In every arm joint of a drone, a power plug meets its receptacle inside a 42 mm bore, and each of the two needs a small mount that comes out with its leads as a spare part. Plug and receptacle are both 11 × 26 mm with 2 mm corners, and are potted into their mounts. Each mount is fixed, from the joint's open end, to a ring with three M3 threads at radius 16.5, 120 degrees apart. On its way in it must pass a pin that reaches to 19.6 mm from the axis and stands opposite one or another of those threads, depending on the arm. It takes the push of mating by hand, carries 44.4 V parts, and is needed 2,400 times a year.

The mount holds live parts and has no shape in depth, so it is a disc cut from 2 mm phenolic laminate. It insulates, and potting resin bonds to it.

The disc is 41.4 mm across, which leaves 0.3 mm all round in the bore. Three flats, 19.2 mm from the axis, lie opposite the three screws and clear the pin by 0.4 mm. With three of them, one piece suits every position of the pin, and both halves of the joint.

The window is 11.3 × 26.3 mm, a 0.15 mm gap round the plug for the resin. Three 3.4 mm holes at radius 16.5 take the screws. About 1.9 mm of laminate stays between the nearest holes and the window's corners. The screws' heads face the open end, so a driver reaches them straight down the bore.

The model, in CadQuery:

```python
"""Plug carrier."""

import math
import cadquery as cq

BOND = 0.15
M3_CLEAR = 3.4
SCREW_CLOCK = [0, 120, 240]
CARRIER_T, CARRIER_R, CARRIER_FLAT, PLUG_SIZE = 2, 20.7, 19.2, (11, 26)  # a plug with its leads, potted in a carrier, is the spare part; the flats pass the pin
CARRIER_SCREW_R = 16.5


def sin(angle):
    return math.sin(math.radians(angle))


def cos(angle):
    return math.cos(math.radians(angle))


def polar(radius, angle):
    return radius * cos(angle), radius * sin(angle)


CARRIER_SCREWS = [polar(CARRIER_SCREW_R, a) for a in SCREW_CLOCK]
thickness = CARRIER_T

flats = (
    cq.Workplane("XY")
    .polygon(len(SCREW_CLOCK), 2 * CARRIER_FLAT / cos(180 / len(SCREW_CLOCK)))
    .extrude(thickness)
)
plug = (
    cq.Workplane("XY")
    .rect(PLUG_SIZE[0] + 2 * BOND, PLUG_SIZE[1] + 2 * BOND)
    .extrude(thickness)
    .edges("|Z")
    .fillet(2)
)

disc = (
    cq.Workplane("XY")
    .circle(CARRIER_R)
    .extrude(thickness)
    .intersect(flats)
    .cut(plug)
    .pushPoints(CARRIER_SCREWS)
    .circle(M3_CLEAR / 2)
    .cutThruAll()
)

result = disc
```
